- The cylinder of a hydraulic ram that bends the elbow of a large sculpture. One a year.
- Datum: its back end, which is welded into a steel end block. That weld may shrink the first 15 mm.
- Piston: 32 mm, with a slider seal. Its sealing part is 22 mm long, behind it is a slim tail of 15 mm that rests on the block, and the stroke is 161 mm.
- Gland, from the front: flange against the barrel's end, 228 mm from the datum; a relief of 3 mm; thread M36x1.5, 9 mm long; a spigot of 10 mm with an O-ring for a 33 mm bore; then a nose of 28 mm diameter, 8 mm long, which stops the piston and leaves the front port open.
- The front oil port has a 5 mm way, 201 mm from the datum. A boss is welded on over it.
- Pressure 85 bar; end thrust on the gland up to 6.8 kN.
- Neither seal may be cut when it goes in.

Welding and a honed bore don't go together, so the order of work shapes this part. It is turned from S355 tube, with stock left in the gland's seat and thread; the port boss is welded on, seat and thread are finish-turned, the bore is honed through from both ends, and the end block is welded on last. The boss's weld lies over the seat and may shrink it, and the gland's spigot has only 0.06 mm of play there.

For that last weld the first 15 mm are opened to 33 mm. If they shrink, only the piston's tail is there. Then come 183 mm of honed 32 mm bore: 22 mm of piston and 161 mm of stroke.

In front the bore is 33 mm again. The port breaks through in this part, so the piston seal never runs over its edge, and the gland's O-ring seats there. Lead-ins of 14° guide both seals.

The outside is 40 mm. At the 33 mm bore the wall is 3.5 mm, and the hoop stress 8.5 × 33 / 7 = 40 MPa. The thinnest section, at the thread's relief, carries 6.8 kN at about 31 MPa.

The part in OpenSCAD (millimetres):

```openscad
// Elbow barrel.

$fn = 96;

EDGE = 0.5;     // lead-in chamfer of turned pieces
SEAL_LEAD = 2;  // its length where a seal passes, which makes 14 degrees

// The ram
bore = 32;
od = 40;
piston = 22;  // its length without the tail
nose = 8;     // of the gland
gland_thread = 36;
valve_port = 5;
stroke = 161;  // the piston bottoms some 3 mm past the end of its axis's travel

RELIEF = 3;
BLOCK_RECESS = 2;
WELD_LAND = 5;
GLAND_SPIGOT = 10;
GLAND_THREAD = 9;
MOUTH_STEP = 1;  // the barrel is this much wider where the front port and the gland's ring lie, and under the end block's weld
MOUTH_THREAD = 10.5;

// The end block's weld may shrink the barrel this far: the fillet and twice the wall.
// The bore is relieved there, and only the piston's tail goes in.
weld_zone = BLOCK_RECESS + WELD_LAND + od - bore;
piston_length = weld_zone + piston;
gland_in = nose + GLAND_SPIGOT + GLAND_THREAD + RELIEF;

// The front port lies this far past the oil space, over the gland's nose.
// The barrel is wider than the piston there, and no seal runs over it.
port_out = valve_port / 2 + EDGE;

bore_l = piston_length + stroke;
wide = bore + MOUTH_STEP;
length = bore_l + gland_in;
thread_z = length - MOUTH_THREAD;
relief_z = thread_z - RELIEF;
relief_d = gland_thread + 0.3;

eps = 1;

// Half section, as [radius, z]
module section() {
    polygon([
        // outside
        [od / 2 - EDGE, 0],
        [od / 2, EDGE],
        [od / 2, length - EDGE],
        [od / 2 - EDGE, length],
        // thread for the gland, and its relief
        [gland_thread / 2 + EDGE, length],
        [gland_thread / 2, length - EDGE],
        [gland_thread / 2, thread_z],
        [relief_d / 2, thread_z],
        [relief_d / 2, relief_z],
        // seat of the gland's ring
        [wide / 2 + EDGE, relief_z],
        [wide / 2, relief_z - SEAL_LEAD],
        [wide / 2, bore_l],
        // honed bore
        [bore / 2, bore_l - SEAL_LEAD],
        [bore / 2, weld_zone + SEAL_LEAD],
        // relief under the end block's weld
        [wide / 2, weld_zone],
        [wide / 2, SEAL_LEAD],
        [wide / 2 + EDGE, 0]
    ]);
}

module port() {
    depth = (od - bore) / 2 + 1;
    translate([0, od / 2 + eps, bore_l + port_out])
        rotate([90, 0, 0])
            cylinder(d = valve_port, h = depth + eps);
}

// The boss is welded on first; then it is honed from both ends,
// and last the end block is welded on, over the relief.
difference() {
    rotate_extrude() section();
    port();
}
```
